- Two of these beams carry the suction stations of a board gripper, one on each side of the lifting ram.
- Datum: the middle of the beam's length.
- A deck plate is bolted on top with M8 screws at -190, 0 and +190 mm.
- Suction stations normally sit at ±745 mm. The installer must be able to move them out to ±1,050 mm with a key. They fasten on both sides of the beam, and their buffers rest on its top.
- Valves and a sensor also fasten to the sides, at places set on site.
- Load: 200 N from each station.
- Height available: 75 mm. The beam may not be longer than the 2,440 mm board.
- 120 a year; indoors, dusty.

Everything on this beam must slide and clamp, so drilled holes are the wrong answer. A slotted aluminium profile gives continuous fastening, and the only work on it is a saw cut at each end.

The section is 50 x 70 mm and stands upright for stiffness. It has one size 8 slot above and one below, and two on each side. The paired side slots are 35 mm apart, so a bracket held in both can't turn.

Stiffness is ample. The solid outline would have 1.4 million mm⁴, and more than half remains after slots and hollows. A 200 N station at 745 mm, 515 mm beyond the deck's edge, then bends it by less than 0.2 mm. At 1,050 mm it is less than 0.8 mm.

At 2,250 mm long, it reaches 75 mm past the outermost station position. The surface is anodised, so that sliding nuts and brackets don't mark it.

CAD program (CadQuery, mm):

```python
"""Spar. z runs along the beam from the middle of its length; y points up."""

import cadquery as cq

SIDES = (-1, 1)
SLOT_OPEN, SLOT_LIP, SLOT_WIDE, SLOT_DEEP = 8.2, 4.5, 17, 12.2  # profile slot 8
SPAR_W = 50
SPAR_H = 70
SPAR_L = 2250
SPAR_SLOT = 17.5
SPAR_WALL = 3


def cut_slots(body, faces, wall=0):
    """Cut slots of size 8 at (x, y, angle of the face); with a wall, the metal that surrounds them."""
    o, w, deep = SLOT_OPEN / 2, SLOT_WIDE / 2, SLOT_DEEP
    if wall:
        half = [(w + wall, 0), (w + wall, -9 - wall / 2), (5 + wall / 2, -deep - wall)]
    else:
        half = [(o, 0), (o, -SLOT_LIP), (w, -SLOT_LIP), (w, -8.7), (5, -deep)]
    slot = (
        cq.Workplane("XY")
        .polyline([(-x, y) for x, y in half] + half[::-1])
        .close()
        .extrude(SPAR_L / 2, both=True)
    )
    for x, y, angle in faces:
        body = body.cut(slot.rotate((0, 0, 0), (0, 0, 1), angle).translate((x, y, 0)))
    return body


faces = [(0, s * SPAR_H / 2, 90 - 90 * s) for s in SIDES] + [
    (s * SPAR_W / 2, y, -90 * s) for y in (-SPAR_SLOT, SPAR_SLOT) for s in SIDES
]

# the hollow: inside the walls, around the slots and the solid corners
room = cq.Workplane("XY").box(SPAR_W - 2 * SPAR_WALL, SPAR_H - 2 * SPAR_WALL, SPAR_L)
room = cut_slots(room, faces, SPAR_WALL - 0.5)
webs = (
    cq.Workplane("XY")
    .rarray(SPAR_W - 18, SPAR_H - 16, 2, 2)
    .rect(14, 12)
    .extrude(SPAR_L / 2, both=True)
)
room = room.cut(webs)

spar = cq.Workplane("XY").box(SPAR_W, SPAR_H, SPAR_L).edges("|Z").fillet(3)
spar = cut_slots(spar, faces).cut(room)

result = spar
```
